This is the housing of a wafer robot's first arm link, from shoulder to elbow, 133.35 mm between axes. It covers a belt drive and carries the arm's load. 400 a year, in view, in a cleanroom.

Datum: the shoulder axis, x toward the elbow, and a plane 0.5 mm above the column's cap.
- Shoulder: a hollow shaft, Ø25 outside and Ø13 inside, ends at 17 mm, with four M3 threads on Ø19 and a diamond pin, its head Ø2.96, at x = −9.5. The upper bearing's inner ring, Ø28.8, ends at 14.5 mm and must be clamped. A fixed pulley, Ø56.5, also reaches 14.5 mm.
- Hose and leads leave the shaft toward the elbow.
- Elbow: a Ø42 hub turns through the top.
- Below: a 4 mm floor plate with eight M3 screws, at x = 56 and 100 near both edges and four round the elbow.
- From above, reach a tensioner at (45.9, −11.8) and a hose union at (76, 5).

The next link turns at 25 mm. Loads at the shoulder: 12 N·m tilt, 4 N·m drive.

I mill this from 6061 plate as an upside-down tray, 24 mm high, which leaves 1 mm under the next link. Walls are 3 mm and the roof 2.5 mm, anodised.

The shoulder carries the load, so there the roof thickens to 8 mm, down to 1.5 mm above the pulley. A boss reaches on down to the bearing, with a Ø25.04 socket for the shaft. The socket is 0.2 mm deeper than the shaft's end, so the four countersunk screws pull the boss onto the bearing's inner ring. At 4 N·m each screw takes 4 / (4 × 0.0095) = 105 N of shear. A reamed Ø3 hole clocks the link on the pin.

A 7 mm slot through boss and haunch lets hose and leads out above the belt. The elbow opening is Ø43, 0.5 mm clear of the hub all round.

The underside is recessed 4 mm inside a 1.2 mm lip, so the floor plate sits flush. Two Ø17.5 holes, with sunk rims and pry notches for plugs, reach tensioner and union.

CAD program (CadQuery, mm):

```python
"""Inner link."""

import math
import cadquery as cq

EDGE = 0.4
NIP = 0.2
IDLER_THROW = 2
B71805 = (25, 37, 7, 28.8)
SHAFT_TOP = 17.5
SHAFT_COLLAR = 28.6
SHAFT_BORE = 13
SHAFT_CIRCLE = 19
PULLEY_H = 15
LINK = 133.35
INNER_GAP = 0.5
INNER_H = 24
INNER_ENDS = (35.5, 33)
WALL = 3
LIP = 1.2
FLOOR_T = 4
ROOF_T = 2.5
POCKET_R = 3.5
HAUNCH_Z, HAUNCH_X = 16, 26  # the inner link's roof is thick over the shoulder
ELBOW_HUB_D = 42
GROOVE_W = 7
PLUG_D = 17.5
PLUG_HEAD = 20
PLUG_T = 0.8
PRY_W = 4
PRY_DEPTH = 1.6
INNER_IDLER = (44, -12.5)
INNER_IDLER_TURN = 20
UNION_AT = (76, 5)
BLADE_THREAD = 2.85
PITCH = {2: 0.4, 2.5: 0.45, BLADE_THREAD: 0.635, 3: 0.5, 4: 0.7, 5: 0.8, 6: 1}
CLEARANCE = {2: (2.4, 4.5), 2.5: (2.9, 5), 3: (3.4, 6), 4: (4.5, 7.5), 5: (5.5, 10), 6: (6.6, 11)}


def polar(r, angle, about=(0, 0)):
    return about[0] + r * math.cos(math.radians(angle)), about[1] + r * math.sin(math.radians(angle))


def circle_of(r, angles, about=(0, 0)):
    return [polar(r, a, about) for a in angles]


def level(z):
    return cq.Workplane("XY", origin=(0, 0, z))


SHAFT_SCREWS, SHAFT_DOWEL = circle_of(SHAFT_CIRCLE / 2, range(45, 360, 90)), [polar(SHAFT_CIRCLE / 2, 180)]


def eccentric_screw(idler, turn=0):
    """It lies along the belt from the idler's centre, so that the idler stands in the middle of its take-up."""
    return [polar(IDLER_THROW, turn, idler)]


def along_link(ends, inset, xs, end, angles):
    """Points inset from a link's edge: at xs on both sides, and at these angles round one end."""
    flank = [(x, way * (ends[0] + (ends[1] - ends[0]) * x / LINK - inset)) for x in xs for way in (-1, 1)]
    return flank + circle_of(ends[end] - inset, angles, (LINK * end, 0))


FLOOR_SCREWS = along_link(INNER_ENDS, 5.8, (56, 100), 1, (-85, -30, 30, 85))


def link_outline(z, ends, inset=0):
    """Two round ends, a link's length apart, and their tangents."""
    r0, r1 = ends[0] - inset, ends[1] - inset
    lean = math.degrees(math.acos((r0 - r1) / LINK))
    return (
        level(z)
        .moveTo(*polar(r0, -lean))
        .threePointArc((-r0, 0), polar(r0, lean))
        .lineTo(*polar(r1, lean, (LINK, 0)))
        .threePointArc((LINK + r1, 0), polar(r1, -lean, (LINK, 0)))
        .close()
    )


def link_room(low, high, ends, screws, boss_d):
    """The hollow of a link, with a boss in its wall for each of the floor plate's screws."""
    wall = link_outline(low, ends, WALL).val()

    def boss_meets_wall(edge):
        c = edge.Center()
        on_boss = any(math.dist((c.x, c.y), at) < boss_d / 2 + 1e-3 for at in screws)
        return on_boss and edge.distance(wall) < 1e-3

    bosses = level(low).pushPoints(screws).circle(boss_d / 2).extrude(high - low)
    return (
        link_outline(low, ends, WALL)
        .extrude(high - low)
        .cut(bosses)
        .edges("|Z")
        .filter(boss_meets_wall)
        .fillet(POCKET_R)
    )


BOSS_Z = PULLEY_H - INNER_GAP
BOSS_SEAT, BOSS_SOCKET = SHAFT_TOP - INNER_GAP + NIP, B71805[0] + 0.04


def inner_room(low, high):
    return link_room(low, high, INNER_ENDS, FLOOR_SCREWS, 8)


def beyond_haunch(low, high):
    half = level(low).center(HAUNCH_X, 0).box(2 * LINK, LINK, high - low, centered=(False, True, False))
    return inner_room(low, high).intersect(half).edges("|Z and <X").fillet(POCKET_R)


def boss_slot(low, high):
    """Lets hose and leads out of the shoulder shaft."""
    return (
        level(low)
        .circle(SHAFT_BORE / 2)
        .extrude(high - low)
        .moveTo(SHAFT_COLLAR / 2, 0)
        .slot2D(SHAFT_COLLAR + GROOVE_W, GROOVE_W)
        .extrude(high - low)
    )


PLUGS = eccentric_screw(INNER_IDLER, INNER_IDLER_TURN) + [UNION_AT]


def pry_notches():
    start, end = PLUG_D / 2 - 1, PLUG_HEAD / 2 + PRY_W / 2
    return (
        level(INNER_H - PRY_DEPTH)
        .pushPoints([(x + (start + end) / 2, y) for x, y in PLUGS])
        .slot2D(end - start + PRY_W, PRY_W)
        .extrude(PRY_DEPTH)
    )


link = (
    link_outline(0, INNER_ENDS)
    .extrude(INNER_H)
    .faces("|Z")
    .edges()
    .chamfer(EDGE)
    .cut(link_outline(0, INNER_ENDS, LIP).extrude(FLOOR_T))
    .cut(inner_room(FLOOR_T, HAUNCH_Z))
    .cut(beyond_haunch(HAUNCH_Z, INNER_H - ROOF_T))
    .union(level(BOSS_Z).circle(SHAFT_COLLAR / 2).extrude(HAUNCH_Z - BOSS_Z))
    .cut(level(BOSS_Z).circle(BOSS_SOCKET / 2).extrude(BOSS_SEAT - BOSS_Z))
    .cut(boss_slot(BOSS_Z, INNER_H - ROOF_T))
    .cut(pry_notches())
)

# floor: tapped M3, 7 deep, with the drill running on by three pitches
link = link.cut(level(FLOOR_T).pushPoints(FLOOR_SCREWS).circle(3 / 2).extrude(7))
link = link.cut(level(FLOOR_T).pushPoints(FLOOR_SCREWS).circle((3 - PITCH[3]) / 2).extrude(7 + 3 * PITCH[3]))

# shaft, dowel, elbow and plugs, all from the top
link = (
    link.faces(">Z")
    .workplane(origin=(0, 0, 0))
    .pushPoints(SHAFT_SCREWS)
    .cskHole(CLEARANCE[3][0], 2.24 * 3, 90, depth=INNER_H - BOSS_SEAT)  # ISO 10642
    .faces(">Z")
    .workplane(origin=(0, 0, 0))
    .pushPoints(SHAFT_DOWEL)
    .hole(3, INNER_H - BOSS_SEAT)
    .faces(">Z")
    .workplane(origin=(0, 0, 0))
    .pushPoints([(LINK, 0)])
    .hole(ELBOW_HUB_D + 1, ROOF_T)
    .faces(">Z")
    .workplane(origin=(0, 0, 0))
    .pushPoints(PLUGS)
    .cboreHole(PLUG_D, PLUG_HEAD + 0.2, PLUG_T, depth=ROOF_T)
)

result = link
```
